A drone's motor stands on this shell, which closes the controller's pod from above. Heights are from the joint with the 86 mm lower shell; x runs along the arm from the rotor's axis. The lower shell brings four M2.5 screws on a 53.4 mm square, reaching 6 mm up, and 2.5 mm dowels 3 mm proud at x 42.5, y ±15. The motor's 52 mm foot seats at 23.5 mm, with a 31.9 mm pilot 1.5 mm deep and four M4 screws from inside on a 40 mm circle, at 45° to the arm; thread locker seals their threads and under their heads. A 19 mm retainer turns inside the pilot, down to 22 mm. A floating plug's soft 24.6 × 12 mm collar seals at y −22.6. A 15 × 11 mm lead grommet, squeezed into a 14 × 10 mm hole, sits at x 55.5 to 58.5 with 16 × 12 mm lips 1 mm thick, and a 30 × 28 mm tube stops at x 60.8; both are centred on the joint. Load 100 N with 7 N m; IP45; 1,200 a year.

Water is the main problem, because a turning part sits right over the electronics. I keep the ceiling closed under the shaft: the retainer turns in a blind 32 mm well, 2.5 mm deep, with 1.5 mm of metal under it. Three gutters 13 mm wide drain it outward. The fourth side is left to the plug's port.

The shell is milled from 6061 and anodised. A cone joins the 86 mm wall to a 61 mm seat, wider than the motor's foot. The ceiling is 4 mm thick at the M4 screws; the moment adds at most 7/(2 × 0.02) = 175 N to one of them.

At the joint a groove 1.3 mm wide and 0.75 mm deep takes a 1 mm silicone cord, squeezed by a quarter. The groove passes inside the cover screws, so their holes stay out of the sealed room. At the arm's end a 24 mm recess clears the grommet's lip and leaves a rim that stops the tube.

The part in build123d (millimetres):

```python
"""Upper shell. z = 0 is the pod's outer face, 12.5 below the joint, so a height above the joint is z - SPLIT."""

import functools
import math
from build123d import *

POD_R = 43
SPLIT = 12.5  # the shells meet in the plane of the arm's axis
WALL_TOP = 19
SEAT, SEAT_R = 36, 30.5  # the motor stands here, on a cone
CONE_SLOPE = (POD_R - SEAT_R) / (SEAT - WALL_TOP)
SHOULDER_ROUND = 4
SLEEVE_R, MOUTH = 16.5, 95
BLEND = 15
RAMP_X, RAMP_R = 47, 18  # the face sweeps up to the sleeve
FACE_CHAMFER = 0.8
ROOM_R = 41
CEILING = 32
CONE_WALL, ROOM_ROUND = 1.8, 3
WELL_FLOOR, GUTTER_W, GUTTER_ANGLES = 33.5, 13, (0, 90, 180)  # the rotor's foot turns in a blind well, which three gutters drain to the outside
CORNER = 2.5  # inside corners of pockets
SEAL_W = 1.3
SEAL_DEPTH = 0.75
SEAL_LAND = 0.8
SEAL_BEND = 3
SEAL_R = POD_R - SEAL_LAND - SEAL_W / 2
UPPER_ROOM_R = SEAL_R - SEAL_W / 2 - SEAL_LAND
DOWEL_D = 2.5
DOWEL_L = 6
DOWEL_SUNK = 3
DOWEL_PLAY = 0.03
DOWEL_PILOT_D, DOWEL_SPARE = 2.3, 0.6  # the drill goes this much deeper than the reamer
DOWELS = [(42.5, side * 15) for side in (1, -1)]
NECK_W, NECK_TOP = 22, 22.5
BULKHEAD, BULKHEAD_T, BULKHEAD_HOLE = 55.5, 3, (14, 10)
SOCKET_END = BULKHEAD + BULKHEAD_T
LEAD_IN = 0.3
COVER_SQUARE, COVER_BOSS_D = 53.4, 7.5
COVER_THREAD, COVER_DRILLED = 6.8, 7.7
COVER_SCREWS = [(sx * COVER_SQUARE / 2, sy * COVER_SQUARE / 2) for sx, sy in ((1, 1), (-1, 1), (-1, -1), (1, -1))]
ROOT_R, STOP_BORE = 2.3, 24  # the tube lies in a socket of the lower shell, whose root is rounded by ROOT_R; the tube stops short of that root, on a rim of this shell
TUBE_END = SOCKET_END + ROOT_R
LUG_X, LUG_Y, LUG_W = (73, 86), 19, 6.6
LUG_LOW = 4
LUG_HIGH = 18.5
CLAMP_GAP = 0.8
CAP_X = TUBE_END + CLAMP_GAP  # a loose cap, no part of this shell, clamps the tube onto the lower shell; it begins here, clear of this shell
PHASE_Y = -22.6
MR60_W = 21
MR60_H = 8.4
BOOT_WALL = 1.2
PORT_CHAMFER = 0.5
PORT = (MR60_W + 2 * BOOT_WALL, MR60_H + 2 * BOOT_WALL)
PILOT_D = 32
FOOT_R = 20
FOOT_HOLE_D = 4.5
RIB_ANGLES = (45, 135, 225, 315)
UP = (Align.CENTER, Align.CENTER, Align.MIN)
ARM = Axis((0, 0, SPLIT), (1, 0, 0))


def polar(r, angle):
    return r * math.cos(math.radians(angle)), r * math.sin(math.radians(angle))


def outline(*points):
    """A half section in the XZ plane, from its corners."""
    with BuildSketch(Plane.XZ, mode=Mode.PRIVATE) as half:
        with BuildLine():
            Polyline(*points, close=True)
        make_face()
    return half.sketch


def turned(*points):
    with BuildPart(mode=Mode.PRIVATE) as part:
        revolve(outline(*points), Axis.Z)
    return part.part


def corners_at(sketch, *points):
    return [v for v in sketch.vertices() if any(math.dist((v.X, v.Y), p) < 1e-4 for p in points)]


def cone_z(r):
    """Height of the inside of the upper shell's cone."""
    return WALL_TOP + (POD_R - CONE_WALL - r) / CONE_SLOPE


@functools.cache
def pod_skin():
    """The outside of both shells and the clamp cap as one solid."""
    with BuildPart(mode=Mode.PRIVATE) as skin:
        with BuildSketch(Plane.XZ.rotated((0, 0, 180))) as half:
            Polygon((0, -30), (POD_R, -30), (POD_R, WALL_TOP), (SEAT_R, SEAT), (0, SEAT), align=None)
            fillet(corners_at(half, (POD_R, WALL_TOP)), SHOULDER_ROUND)
        revolve(axis=Axis.Z)
        with BuildSketch(Plane.YZ):
            with Locations(Location((0, SPLIT), 270)):
                Circle(SLEEVE_R)
        extrude(amount=MOUTH)
        fillet(skin.edges().filter_by(GeomType.BSPLINE), BLEND)
        with BuildSketch(Plane.XZ) as below:
            Polygon((-60, 0), (-60, -40), (RAMP_X + RAMP_R, -40), (RAMP_X + RAMP_R, 0), align=None)
            fillet(corners_at(below, (RAMP_X + RAMP_R, 0)), RAMP_R)
        extrude(amount=60, both=True, mode=Mode.SUBTRACT)
        rim = [e for e in skin.edges() if e.bounding_box().max.Z < 0.01 and e.bounding_box().max.X < SOCKET_END + 1
               and not (e.geom_type == GeomType.LINE and abs(e.center().Y) < 0.01)]
        chamfer(rim, FACE_CHAMFER)
        for x in LUG_X:
            with BuildSketch(Plane.XY.offset(LUG_LOW)):
                with Locations((x, 0)):
                    SlotCenterToCenter(2 * LUG_Y, LUG_W, rotation=90)
            extrude(amount=LUG_HIGH - LUG_LOW)
            add(lug_roots(x))
    return skin.part


def lug_roots(x):
    """The fillets between a pair of lugs and the sleeve."""
    reach = LUG_W / 2 + CORNER
    with BuildPart(mode=Mode.PRIVATE) as roots:
        with BuildSketch(Plane.XZ):
            with Locations((x, SPLIT + SLEEVE_R - 1)):
                Rectangle(2 * reach, CORNER + 1, align=(Align.CENTER, Align.MIN))
            with Locations(*[(x + side * reach, SPLIT + SLEEVE_R + CORNER) for side in (1, -1)]):
                Circle(CORNER, mode=Mode.SUBTRACT)
        revolve(axis=ARM)
        with Locations((x, 0, LUG_LOW)):
            Box(4 * reach, 4 * LUG_Y, LUG_HIGH - LUG_LOW, align=UP, mode=Mode.INTERSECT)
    return roots.part


def upper_skin(cap=False):
    """What lies above the split: the upper shell's outside, or the clamp cap's."""
    with BuildPart(mode=Mode.PRIVATE) as skin:
        add(pod_skin())
        split(bisect_by=Plane.XY.offset(SPLIT + CLAMP_GAP * cap), keep=Keep.TOP)
        split(bisect_by=Plane.YZ.offset(CAP_X if cap else TUBE_END), keep=Keep.TOP if cap else Keep.BOTTOM)
    return skin.part


def bulkhead_hole():
    with BuildSketch(Plane.YZ.offset(BULKHEAD - 1), mode=Mode.PRIVATE) as section:
        with Locations((0, SPLIT)):
            SlotOverall(*BULKHEAD_HOLE)
    return extrude(section.sketch, amount=BULKHEAD_T + 2, mode=Mode.PRIVATE)


def bosses(places, d):
    """Round bosses that run out into the pod's wall."""
    with BuildSketch(mode=Mode.PRIVATE) as plan:
        for x, y in places:
            SlotCenterPoint((1.2 * x, 1.2 * y), (x, y), d)
    return plan.sketch


def neck_plan():
    with BuildSketch(mode=Mode.PRIVATE) as plan:
        with Locations((BULKHEAD, 0)):
            RectangleRounded(BULKHEAD - SEAT_R, NECK_W, CORNER, align=(Align.MAX, Align.CENTER))
    return plan.sketch


def seal_line():
    """The middle of the cord's groove: round the room, inside the cover screws, along the neck and through the bulkhead."""
    with BuildSketch(mode=Mode.PRIVATE) as plan:
        Circle(SEAL_R)
        add(bosses(COVER_SCREWS, COVER_BOSS_D - 2 * (SEAL_R - ROOM_R)), mode=Mode.SUBTRACT)
        with Locations((BULKHEAD + BULKHEAD_T / 2, 0)):
            Rectangle(BULKHEAD, NECK_W + 2 * SEAL_LAND + SEAL_W, align=(Align.MAX, Align.CENTER))
    return Face(plan.face().outer_wire().offset_2d(-SEAL_BEND).offset_2d(SEAL_BEND + CORNER / 2).offset_2d(-CORNER / 2)).outer_wire()


def seal_groove():
    return Face(seal_line().offset_2d(SEAL_W / 2), [seal_line().offset_2d(-SEAL_W / 2)])


def port_plan(more=0):
    """The way of the motor's plug through the ceiling."""
    with BuildSketch(mode=Mode.PRIVATE) as plan:
        with Locations((0, PHASE_Y)):
            SlotOverall(*[size + 2 * more for size in PORT])
    return plan.sketch


def dowel_hole(d, depth):
    """A blind reamed hole that goes down from its origin."""
    r, pilot, drilled = d / 2, DOWEL_PILOT_D / 2, depth + DOWEL_SPARE
    return turned((0, 0), (0, -drilled - pilot * math.tan(math.radians(20))), (pilot, -drilled), (pilot, -depth), (r, -depth), (r, -LEAD_IN), (r + LEAD_IN, 0))


def tapped(d, pitch, thread, drilled, point=140):
    """A blind tapped hole that goes down from its origin."""
    core = (d - pitch) / 2
    return turned((0, 0), (0, -drilled - core / math.tan(math.radians(point / 2))), (core, -drilled), (core, -thread), (d / 2, -thread), (d / 2, 0))


def upper_room():
    with BuildPart(mode=Mode.PRIVATE) as room:
        with BuildSketch(Plane.XZ) as half:
            bends = (UPPER_ROOM_R, cone_z(UPPER_ROOM_R)), (POD_R - CONE_WALL - (CEILING - WALL_TOP) * CONE_SLOPE, CEILING)
            Polygon((0, 0), (UPPER_ROOM_R, 0), *bends, (0, CEILING), align=None)
            fillet(corners_at(half, *bends), ROOM_ROUND)
        revolve(axis=Axis.Z)
        round_faces = room.faces().filter_by(lambda f: f.geom_type != GeomType.PLANE)
        extrude(bosses(COVER_SCREWS, COVER_BOSS_D + 2 * (ROOM_R - UPPER_ROOM_R)), amount=CEILING, mode=Mode.SUBTRACT)
        fillet([e for e in room.edges(Select.NEW) if e.center().Z > 1 and any(f.distance_to(e @ 0.5) < 1e-3 for f in round_faces)], CORNER)
    return room.part


pilot = PILOT_D / 2
with BuildPart() as shell:
    add(upper_skin())
    add(upper_room(), mode=Mode.SUBTRACT)
    extrude(neck_plan(), amount=NECK_TOP, mode=Mode.SUBTRACT)
    add(bulkhead_hole(), mode=Mode.SUBTRACT)
    # The recess for the grommet's lip leaves the rim that stops the tube
    with BuildSketch(Plane.YZ.offset(SOCKET_END)):
        with Locations((0, SPLIT)):
            Circle(STOP_BORE / 2)
    extrude(amount=ROOT_R, mode=Mode.SUBTRACT)
    extrude(Pos(0, 0, SPLIT) * seal_groove(), amount=SEAL_DEPTH, dir=(0, 0, 1), mode=Mode.SUBTRACT)
    # The well takes the motor's pilot
    add(turned((0, WELL_FLOOR), (pilot, WELL_FLOOR), (pilot, SEAT - LEAD_IN), (pilot + LEAD_IN, SEAT), (0, SEAT)), mode=Mode.SUBTRACT)
    with BuildSketch(Plane.XY.offset(WELL_FLOOR)):
        for angle in GUTTER_ANGLES:
            Rectangle(POD_R, GUTTER_W, rotation=angle, align=(Align.MIN, Align.CENTER))
    extrude(amount=SEAT - WELL_FLOOR, mode=Mode.SUBTRACT)
    with BuildSketch(Plane.XY.offset(CEILING)):
        add(port_plan())
        with Locations(*[polar(FOOT_R, a) for a in RIB_ANGLES]):
            Circle(FOOT_HOLE_D / 2)
    extrude(amount=SEAT - CEILING, mode=Mode.SUBTRACT)
    with BuildSketch(Plane.XY.offset(SEAT)):
        add(port_plan(PORT_CHAMFER))
    extrude(amount=-PORT_CHAMFER, taper=45, mode=Mode.SUBTRACT)
    with Locations(*[(x, y, SPLIT) for x, y in COVER_SCREWS]):
        add(tapped(2.5, 0.45, COVER_THREAD, COVER_DRILLED), rotation=(180, 0, 0), mode=Mode.SUBTRACT)
    with Locations(*[(x, y, SPLIT) for x, y in DOWELS]):
        add(dowel_hole(DOWEL_D + DOWEL_PLAY, DOWEL_L - DOWEL_SUNK + LEAD_IN), rotation=(180, 0, 0), mode=Mode.SUBTRACT)

result = shell.part
```
